Please design the top closure of a floating instrument hull; we need 5 a year. Datum: centre of the hull's flange face, x lengthwise.

The flange is 480 x 310 mm with R20 corners, round a 444 x 274 mm mouth with R11 corners. An O-ring lies in the flange on a 454 x 284 mm line. M4 threads: seven a side at y = ±149, pitch 61.5; four an end at x = ±234, pitch 65. A 4 mm dowel stands 4 mm high at (-234, 0).

Two cable plugs, 10 mm across, rise 3 mm above the flange face at (45, 57) and (165, 75), with 15 mm elbows toward each other. Camera rails end 4 mm below that face.

Four lamp posts screw in by M5 at (-16, -131), (75, -53), (81, 10) and (198, 34), each bringing up to 3 N·m. Other loads: 300 N from a hand, 0.15 bar inside. Pool water outside; top weight hurts stability.

Top weight and stiffness pull against each other, so I mill 6061-T6 plate and pocket it from below. The plate is 8 mm thick with a 2 mm spigot, and 7.5 mm deep pockets leave a 2.5 mm skin and 4 mm ribs. That removes about 2.1 kg. A single cross rib carrying the whole 300 N would see about 180 MPa, which the alloy bears.

The spigot enters the mouth with 0.3 mm play each side and stays 2 mm clear of the camera rails. The ribs are placed so that both plugs stand in pockets. Three lamp posts stand at rib crossings or where a rib meets the rim; the pocket near the fourth stops 6 mm short of it. All M5 threads are blind, so none can leak.

The outer band stays flat for the O-ring. The M4 screws are countersunk, and one blind 5 mm hole over the dowel means a reversed lid can't close. Anodising protects it from pool water.

CAD program (FreeCAD, mm):

```python
"""Lid."""

import math
import FreeCAD as App
import Part
from FreeCAD import Vector

LID_L, LID_W, LID_R, LID_T = 480, 310, 20, 8
TUB_L = 450
TUB_W = 280
EDGE = 0.5  # chamfer on edges that a hand or a seal meets
WALL = 3
INNER_R = 11
LID_SCREW_EDGE, LID_PITCH_X, LID_PITCH_Y, LID_SCREWS_X, LID_SCREWS_Y = 6, 61.5, 65, 7, 4
LID_SINK = 9  # countersink for ISO 10642 M4
SPIGOT_H, SPIGOT_PLAY, LID_RIM, LID_RIB, LID_SKIN = 2, 0.3, 5, 4, 2.5  # the lid's ribbed underside
POST_LAND = 6  # solid metal round a marker post's blind thread
KEY_HOLE_D, KEY_HOLE_DEEP = 5, 4.5  # for a dowel at one end of the flange, so that the lid goes on one way only
PANE_Y = 66
CAMERA_W = 40
SHORT_STEM, MIDDLE_STEM, LONG_STEM, SHORT_STANDOFF, LONG_STANDOFF = 30, 40, 50, 25, 40
MARKERS = ((-16, -131, 0, SHORT_STEM), (75, -53, SHORT_STANDOFF, SHORT_STEM), (81, 10, SHORT_STANDOFF, LONG_STEM), (198, 34, LONG_STANDOFF, MIDDLE_STEM))  # x, y, standoff, stem
M3, M4, M5 = 3, 4, 5
TAP_DRILL = {M3: 2.5, M4: 3.3, M5: 4.2}
CLEARANCE = {M3: 3.4, M4: 4.5}
BLIND, DRILLED = {M3: 6.8, M4: 7.1, M5: 7.2}, {M3: 7.6, M4: 8.2, M5: 8.4}
DRILL_POINT = 140
INNER_L, INNER_W = TUB_L - 2 * WALL, TUB_W - 2 * WALL


def row(count, pitch):
    return [(k - (count - 1) / 2) * pitch for k in range(count)]


def grid(xs, ys, at=(0, 0)):
    return [(at[0] + x, at[1] + y) for x in xs for y in ys]


def cells(xs, ys, length, width, rib):
    """The pockets (x0, y0, x1, y1) that ribs on the lines xs and ys leave in a field of that length and width."""
    def spans(lines, size):
        ends = [-size / 2, *(line + side * rib / 2 for line in lines for side in (-1, 1)), size / 2]
        return list(zip(ends[::2], ends[1::2]))
    return [(x0, y0, x1, y1) for x0, x1 in spans(xs, length) for y0, y1 in spans(ys, width)]


def covers(cell, x, y):
    return cell[0] < x < cell[2] and cell[1] < y < cell[3]


LID_SCREWS = grid(row(LID_SCREWS_X, LID_PITCH_X), row(2, LID_W - 2 * LID_SCREW_EDGE)) + grid(row(2, LID_L - 2 * LID_SCREW_EDGE), row(LID_SCREWS_Y, LID_PITCH_Y))
SPIGOT = (INNER_L - 2 * SPIGOT_PLAY, INNER_W - 2 * SPIGOT_PLAY, INNER_R - SPIGOT_PLAY)
LID_KEY = (LID_SCREW_EDGE - LID_L / 2, 0)
LID_RIBS_X, LID_RIBS_Y = (-117, MARKERS[0][0], (MARKERS[1][0] + MARKERS[2][0]) / 2), (MARKERS[1][1], MARKERS[2][1], PANE_Y + CAMERA_W / 2 + LID_RIB / 2)
LID_CELLS = [(*cell[:2], MARKERS[3][0] - POST_LAND, cell[3]) if covers(cell, *MARKERS[3][:2]) else cell
             for cell in cells(LID_RIBS_X, LID_RIBS_Y, INNER_L - 2 * LID_RIM, INNER_W - 2 * LID_RIM, LID_RIB)]


def rounded_plate(length, width, radius, height, centre):
    """A plate with rounded corners, up from the centre of its underside."""
    plate = Part.makeBox(length, width, height, centre - Vector(length / 2, width / 2, 0))
    corners = [e for e in plate.Edges if abs(e.CenterOfMass.z - centre.z - height / 2) < 1e-6]
    return plate.makeFillet(radius, corners)


def edges_at(shape, z):
    return [e for e in shape.Edges if abs(e.CenterOfMass.z - z) < 1e-6]


def drilled(*steps):
    """A blind hole down from z = 0, in steps of (diameter, depth), ending in the drill's point."""
    parts, top = [], 0
    for d, depth in steps:
        parts.append(Part.makeCylinder(d / 2, depth - top, Vector(0, 0, -depth)))
        top = depth
    point = d / 2 / math.tan(math.radians(DRILL_POINT / 2))
    parts.append(Part.makeCone(0, d / 2, point, Vector(0, 0, -top - point)))
    return parts[0].multiFuse(parts[1:]).removeSplitter()


def tapped(m):
    return drilled((m, BLIND[m]), (TAP_DRILL[m], DRILLED[m]))


def countersunk(d, sink, depth):
    """A screw hole down from z = 0, with a 90 degree countersink."""
    sink_depth = (sink - d) / 2
    hole = Part.makeCylinder(d / 2, depth - sink_depth, Vector(0, 0, -depth))
    return hole.fuse(Part.makeCone(d / 2, sink / 2, sink_depth, Vector(0, 0, -sink_depth)))


def pockets(boxes, z, height):
    return [rounded_plate(x1 - x0, y1 - y0, INNER_R, height, Vector((x0 + x1) / 2, (y0 + y1) / 2, z))
            for x0, y0, x1, y1 in boxes]


lid = rounded_plate(LID_L, LID_W, LID_R, LID_T, Vector(0, 0, 0))
lid = lid.makeChamfer(EDGE, edges_at(lid, 0) + edges_at(lid, LID_T))
spigot = rounded_plate(*SPIGOT, SPIGOT_H, Vector(0, 0, -SPIGOT_H))
spigot = spigot.makeChamfer(EDGE, edges_at(spigot, -SPIGOT_H))
lid = lid.fuse(spigot).removeSplitter()
lid = lid.cut(pockets(LID_CELLS, -SPIGOT_H, SPIGOT_H + LID_T - LID_SKIN))

screw_hole = countersunk(CLEARANCE[M4], LID_SINK, LID_T)
lid = lid.cut([screw_hole.translated(Vector(x, y, LID_T)) for x, y in LID_SCREWS])
post_hole = tapped(M5)
lid = lid.cut([post_hole.translated(Vector(x, y, LID_T)) for x, y, *_ in MARKERS])
key_hole = drilled((KEY_HOLE_D, KEY_HOLE_DEEP)).rotated(Vector(0, 0, 0), Vector(1, 0, 0), 180)
lid = lid.cut(key_hole.translated(Vector(*LID_KEY, 0)))

result = lid
Part.show(result)
```
